- Slow lifting rotor of a flying toy, and base of its spinning core: 3,200 rpm anticlockwise from above, 2.6 mN m, air arriving at about 5.8 m/s.
- Datum: ball centre, z up.
- Spine tube, 2.99 mm, on the axis, to be held fast. The motor's flange meets z = −4.6, with a key 0.8 x 1.2 x 0.5 mm at x = −2.1. The motor's 14.2 mm bell turns below z = −5.6.
- The motor's plug, 4.7 x 1.25 mm, must pass upward.
- Cell, 6 x 17 x 27 mm: stands on z = −3.6, from x = −8.3 to −2.3. A 4 mm foam pad on its outer face wants about 2.8 mm of room.
- Pod housing: 13.2 mm bore radius, rests at z = 17. Windows at ±X, 3.4 mm wide, lower edge z = 13.86; key 1.6 x 1.2 mm at +Y.
- Light hoop at +X, 4 mm wide with its lip (fender), from y = −1.5 to 2.5: hook slot from x = 36.1 to 37.3, seated at z = −3.0. The hoop makes the +X side heavy low down.
- Guard posts at 43 mm radius. 200,000 yearly.

Blades, cup and ring are one PP moulding between two plates. PP is light and survives knocks.

At 27 mm radius a blade moves at 9 m/s, so the air meets it at 33°. It stands at 43° there, 13 mm wide in plan. Six cambered blades, about 0.9 mm thick, end in a ring 77 mm across, which ties the tips. The hub's wall is drafted the other way under each blade and barb, because the tool below forms it there.

The 1 mm floor carries a boss that grips the tube over a 3 mm land, bored 2.92 mm. A notch takes the motor's key and a slot of 5.4 x 2.2 mm its plug. In the cup, a web and a flat leave the cell and its squeezed pad their room.

Two barbs with catches sloping at 12° draw the pod housing down on the rim. The ring steps inward at +X for the hoop and is 1 mm thicker over 125° opposite, for balance.

The part in build123d (millimetres):

```python
"""Fan."""

import functools
import math
from build123d import *

draft = 1
least_draft = 0.8
press_tight = 0.08  # metal pressed into PP
fan_bottom = -5.5
ring_r, ring_h = (37.5, 38.5), 3
ring_z = fan_bottom + ring_h / 2
ring_notch, ring_jog = 0.5, 1.3  # the ring steps inward round the hoop
trim_t, trim_span, trim_at = 1, 125, 180  # the ring is thicker opposite the hoop, for balance
hub_r, hub_bore_r, hub_top = 13.4, 11.95, 17
floor_z = (-4.6, -3.6)
tube_boss_d, tube_boss_top, tube_land = 4.6, 1.4, 3
web_t, web_top, web_gap = 1.2, 12, 4.8
lead_slot_x, lead_slot = 4.4, (5.4, 2.2)  # the motor's plug passes
fan_blades, first_blade = 6, 30
fan_rows = [
    (10, 2.8, 11.2, -3, 1.6, 0.8, 0.9),
    (15, 4.2, 11.2, -4.4, 0, 1.2, 0.9),
    (21, 5.7, 10.4, -5.9, -1.9, 1.5, 0.9),
    (27, 6.3, 8.7, -6.7, -3.4, 1.5, 0.9),
    (32, 5.3, 5.7, -6.9, -4.3, 1.1, 0.85),
    (35.4, 2.6, 1.6, -6.7, -4.6, 0.6, 0.9),
    (37.8, -2.5, -3.8, -6.1, -4.7, 0.1, 0.9),
]
fan_edges = (0.75, 0.55)
clip_w = 3
catch_z = 13.8
barb_h = 1.6
barb = 0.5
catch_slope = 12
skirt_play = 0.1
key_w, key_h = 1.6, 1.2
cell_size = (6, 17, 27)
cell_x = -tube_boss_d / 2 - cell_size[0] / 2
cell_stop = (1, 2.6)
cell_bay_w, cell_rib_h = 17.5, 6
pad_gap, pad_ramp, hub_mouth = 2.7, 2.4, 0.35  # a flat in the hub, with a ramp to its mouth, squeezes the pad by 30%
tube_d = 3
carrier_key, carrier_key_r = (0.8, 1.2, 0.5), 2.1
hoop_w = 3
fender_w = 1
tenon_play = 0.15
ON_FLOOR = (Align.CENTER, Align.CENTER, Align.MIN)


def lean(height, angle=least_draft):
    """How far a drafted wall of that height leans."""
    return height * math.tan(math.radians(angle))


def between(table, x):
    """The value at x on the straight lines through a table of (x, value)."""
    table = sorted(table)
    for (x0, v0), (x1, v1) in zip(table, table[1:]):
        if x <= x1:
            return v0 + (v1 - v0) * max(x - x0, 0) / (x1 - x0)
    return table[-1][1]


def turned(*points):
    """A body of revolution about Z, from the corners (radius, height) of its section."""
    with BuildPart() as body:
        with BuildSketch(Plane.XZ):
            Polygon(*points, align=None)
        revolve(axis=Axis.Z)
    return body.part


def pin(d, z0, z1, taper=0.0, mouth=0.0):
    """A round pin or hole from z0 to z1. It widens by the angle taper, and has a lead-in at z0."""
    way = math.copysign(1, z1 - z0)
    start = [(d / 2 + mouth, z0), (d / 2, z0 + way * mouth)] if mouth else [(d / 2, z0)]
    return turned((0, z0), *start, (d / 2 + lean(abs(z1 - z0), taper), z1), (0, z1))


def blade(rows, edges):
    """A blade along X, of a cambered aerofoil with a round nose and a thinner tail."""
    nose_r, tail_r = (edge / 2 for edge in edges)
    with BuildPart() as part:
        for x, lead_y, lead_z, trail_y, trail_z, camber, thick in rows:
            nose, tail = Vector(lead_y, lead_z), Vector(trail_y, trail_z)
            ahead = (nose - tail).normalized()
            up = Vector(-ahead.Y, ahead.X) * math.copysign(1, ahead.X)
            middle = (nose + tail) / 2 + Vector(0, camber)
            with BuildSketch(Plane.YZ.offset(x)):
                with BuildLine():
                    back, face = (ThreePointArc(tail + way * tail_r, middle + way * thick / 2, nose + way * nose_r) for way in (up, -up))
                    ThreePointArc(back @ 1, nose + ahead * nose_r, face @ 1)
                    ThreePointArc(back @ 0, tail - ahead * tail_r, face @ 0)
                make_face()
        loft()
    return part.part


def under_section(row, floor, past):
    """What lies under a blade section: bounded by its mean line, reaching past its edges, and widening down to the floor."""
    x, lead_y, lead_z, trail_y, trail_z, camber, thick = row
    way, reach = math.copysign(1, lead_y - trail_y), past + fan_edges[0] / 2
    with BuildSketch(Plane.YZ.offset(x)) as section:
        with BuildLine():
            mean = ThreePointArc((trail_y, trail_z), ((lead_y + trail_y) / 2, (lead_z + trail_z) / 2 + camber), (lead_y, lead_z))
            Polyline(mean @ 1, (lead_y + way * reach, lead_z), (lead_y + way * (reach + lean(lead_z - floor, 3)), floor),
                     (trail_y - way * (reach + lean(trail_z - floor, 3)), floor), (trail_y - way * reach, trail_z), mean @ 0)
        make_face()
    return section.sketch


def hub_radius(z):
    return hub_r - lean(z - fan_bottom, least_draft)


def hub_reliefs():
    """Under each blade and barb the hub's wall is drawn downward, so there it narrows toward the bottom."""
    root = [between([(row[0], row[k]) for row in fan_rows], hub_r - 0.6) for k in range(len(fan_rows[0]))]
    with BuildPart() as panel:
        extrude(Pos(1.8, 0, 0) * under_section(root, fan_bottom - 1, 0.45), amount=4.5, dir=(-1, 0, 0))
    with BuildPart() as reliefs:
        with PolarLocations(0, fan_blades, start_angle=first_blade):
            add(panel.part)
        with BuildSketch(Plane.YZ):
            with Locations((0, catch_z)):
                Trapezoid(clip_w + 1.4, catch_z - fan_bottom + 1, 90 + draft, rotation=180, align=(Align.CENTER, Align.MIN))
        extrude(amount=hub_r + 1.2, both=True)
        add(pin(2 * hub_radius(catch_z) - 0.1, catch_z, fan_bottom - 1, -least_draft), mode=Mode.SUBTRACT)
    return reliefs.part


@functools.cache
def make_fan():
    ring_top, mouth_r = fan_bottom + ring_h, hub_bore_r + lean(hub_top - floor_z[1], least_draft)
    bay_x, bay_y, bay_w, ring_t = ring_r[1] - ring_jog, fender_w / 2, hoop_w + fender_w + 2 * tenon_play, ring_r[1] - ring_r[0]
    with BuildPart() as cup:
        add(turned((0, floor_z[1]), (hub_bore_r, floor_z[1]), (mouth_r, hub_top - 2 * hub_mouth), (mouth_r + hub_mouth, hub_top), (0, hub_top)))
        add(pin(tube_boss_d - 0.1, floor_z[1], tube_boss_top, -least_draft), mode=Mode.SUBTRACT)
        with BuildSketch(Plane.XZ):  # the flat that the cell's pad leans on
            flat, knee = cell_x - cell_size[0] / 2 - pad_gap, hub_top - pad_ramp
            Polygon((flat, floor_z[1]), (flat - lean(knee - floor_z[1], least_draft), knee), (-mouth_r - hub_mouth - 0.1, hub_top), (-hub_r, hub_top), (-hub_r, floor_z[1]), align=None)
        extrude(amount=hub_r, both=True, mode=Mode.SUBTRACT)
        with BuildPart(mode=Mode.SUBTRACT):  # and the web that the cell leans on, open round the tube
            with BuildSketch(Plane.XZ):
                with Locations((-tube_boss_d / 2 + web_t / 2, floor_z[1])):
                    Trapezoid(web_t, web_top - floor_z[1], 90 - least_draft, align=(Align.CENTER, Align.MIN))
            extrude(amount=hub_r, both=True)
            with BuildSketch(Plane.YZ):
                with Locations((0, tube_boss_top - 0.5)):
                    Trapezoid(web_gap + 1, web_top, 90 + 3, align=(Align.CENTER, Align.MIN))
            extrude(amount=hub_r, both=True, mode=Mode.SUBTRACT)
        with BuildSketch(Plane.XY.offset(floor_z[1])):  # and two ribs at the cell's edges
            with Locations(*[(cell_x, way * (cell_bay_w + hub_r) / 2) for way in (1, -1)]):
                Rectangle(cell_stop[0], hub_r)
        extrude(amount=cell_rib_h, taper=least_draft, mode=Mode.SUBTRACT)
    with BuildPart() as fan:
        add(turned((0, fan_bottom), (hub_r, fan_bottom), (hub_radius(hub_top), hub_top - 0.3), (hub_radius(hub_top) - 0.15, hub_top), (0, hub_top)))
        add(turned((ring_r[0], fan_bottom), (ring_r[1], fan_bottom), (ring_r[1] - lean(ring_h), ring_top), (ring_r[0] + lean(ring_h), ring_top)))
        with BuildSketch(Plane.XZ.rotated((0, 0, trim_at - trim_span / 2))):
            inner, outer = ring_r[1] - 0.3, ring_r[1] + trim_t
            Polygon((inner, fan_bottom), (outer, fan_bottom), (outer - lean(ring_h), ring_top), (inner, ring_top), align=None)
        revolve(axis=Axis.Z, revolution_arc=trim_span)
        with Locations((bay_x - ring_t, bay_y, fan_bottom)):  # the bay that the hoop lies in
            Box(ring_jog + ring_t / 2, bay_w + 2 * ring_t, ring_h, align=(Align.MIN, Align.CENTER, Align.MIN))
        with Locations((bay_x, bay_y, ring_z)):
            Box(4, bay_w, 2 * ring_h, align=(Align.MIN, Align.CENTER, Align.CENTER), mode=Mode.SUBTRACT)
        with Locations((bay_x, bay_y, ring_top)):  # and the notch for its hook
            Box(4, bay_w, 2 * ring_notch, mode=Mode.SUBTRACT)
        add(hub_reliefs(), mode=Mode.SUBTRACT)
        one = blade(fan_rows, fan_edges)
        with PolarLocations(0, fan_blades, start_angle=first_blade):
            add(one)
        add(cup.part, mode=Mode.SUBTRACT)
        add(pin(2 * hub_bore_r - 0.4, fan_bottom, floor_z[0], -draft), mode=Mode.SUBTRACT)  # room for the motor
        add(pin(tube_d - press_tight, floor_z[0], floor_z[0] + tube_land, mouth=0.2), mode=Mode.SUBTRACT)
        add(pin(tube_d - press_tight, floor_z[0] + tube_land, tube_boss_top, least_draft), mode=Mode.SUBTRACT)
        with Locations((-carrier_key_r, 0, floor_z[0])):
            Box(carrier_key[0] + 0.6, carrier_key[1] + 0.1, carrier_key[2] + 0.1, align=ON_FLOOR, mode=Mode.SUBTRACT)
        with BuildSketch(Plane.XY.offset(floor_z[0])):  # a slot for the motor leads, and cooling holes
            with Locations((lead_slot_x, 0)):
                SlotOverall(*lead_slot, rotation=90)
            with PolarLocations(hub_bore_r - 3.4, 3, start_angle=-55, angular_range=165):
                Circle(2)
        extrude(amount=floor_z[1] - floor_z[0], mode=Mode.SUBTRACT)
        with BuildSketch(Plane.XZ):  # two barbs, whose sloping catches draw the pod housing down on the rim
            foot, rise = hub_radius(catch_z), lean(barb + skirt_play, catch_slope)
            tip = foot + barb + skirt_play
            Polygon((foot - 0.3, catch_z), (foot, catch_z), (tip, catch_z + rise), (tip, catch_z + rise + 0.3), (foot - 0.3, catch_z + barb_h + 0.7), align=None)
            mirror(about=Plane.YZ)
        extrude(amount=clip_w / 2, both=True)
        with Locations((0, hub_r, hub_top)):
            Box(key_w + 0.2, 4, 2 * (key_h + 0.2), mode=Mode.SUBTRACT)
    return fan.part


result = make_fan()
```
